A laser on the axis of a hollow telescopic arm measures its length against this part, from 504 to 1,144 mm away. It is mounted on the rear end of a wrist spigot, the datum, which has a 26 mm bore and a 34.8 mm outside. The surrounding tube has a 35 mm bore. When the arm is shut, the next tube, which has a 28 mm bore, ends 14 mm behind the datum. The part also carries a white polyurethane buffer ring, 12 mm long, 26 mm bore before fitting and 33 mm outside when fitted. That tube hits the buffer with up to 1.7 kN. Under load the beam may wander 15 mm off centre. Build 150 a year.

Two jobs share one small space: reflecting the beam and backing the buffer. I make a single turned piece of 6061-T6 and paint it white for the laser.

The hub is 27 mm in diameter, so the 26 mm buffer grips it by stretch. It is 12 mm long and ends level with the buffer. Together they form a white face 33 mm across, which still catches a beam 15 mm off centre. The hub's edge is chamfered so the buffer slides on. When the buffer gives, the hub enters the next tube's 28 mm bore, 0.5 mm clear all round.

Behind it, a flange 34 mm in diameter and 2 mm thick passes the buffer's 1.7 kN straight to the spigot's end. The bond carries none of the push. The flange clears the tube by 0.5 mm all round. Hub and flange together fill the 14 mm available. A plug of 25.8 mm reaches 5 mm into the 26 mm bore, centring the target with room for glue.

The model, in build123d:

```python
"""Target. The end of the hub and the white buffer round it are the laser's face. The telescope breathes past the laser.

The hub meets the flange at z = 0. The spigot's end, the datum, is at z = -2, and +z points back to the laser.
"""

from build123d import *

LEAD = 0.5  # lead-in chamfer
BOND = 0.2  # glue gap, on the diameter
TARGET_BUFFER_L = 12
TARGET_D, TARGET_T, TARGET_HUB_D, TARGET_PLUG_L = 34, 2, 27, 5
SPIGOT_BORE = 26
UP = (Align.CENTER, Align.CENTER, Align.MIN)
DOWN = (Align.CENTER, Align.CENTER, Align.MAX)

with BuildPart() as target:
    Cylinder(TARGET_HUB_D / 2, TARGET_BUFFER_L, align=UP)
    chamfer(target.edges().sort_by(Axis.Z)[-1], LEAD)
    Cylinder(TARGET_D / 2, TARGET_T, align=DOWN)
    Cylinder((SPIGOT_BORE - BOND) / 2, TARGET_T + TARGET_PLUG_L, align=DOWN)

result = target.part
```
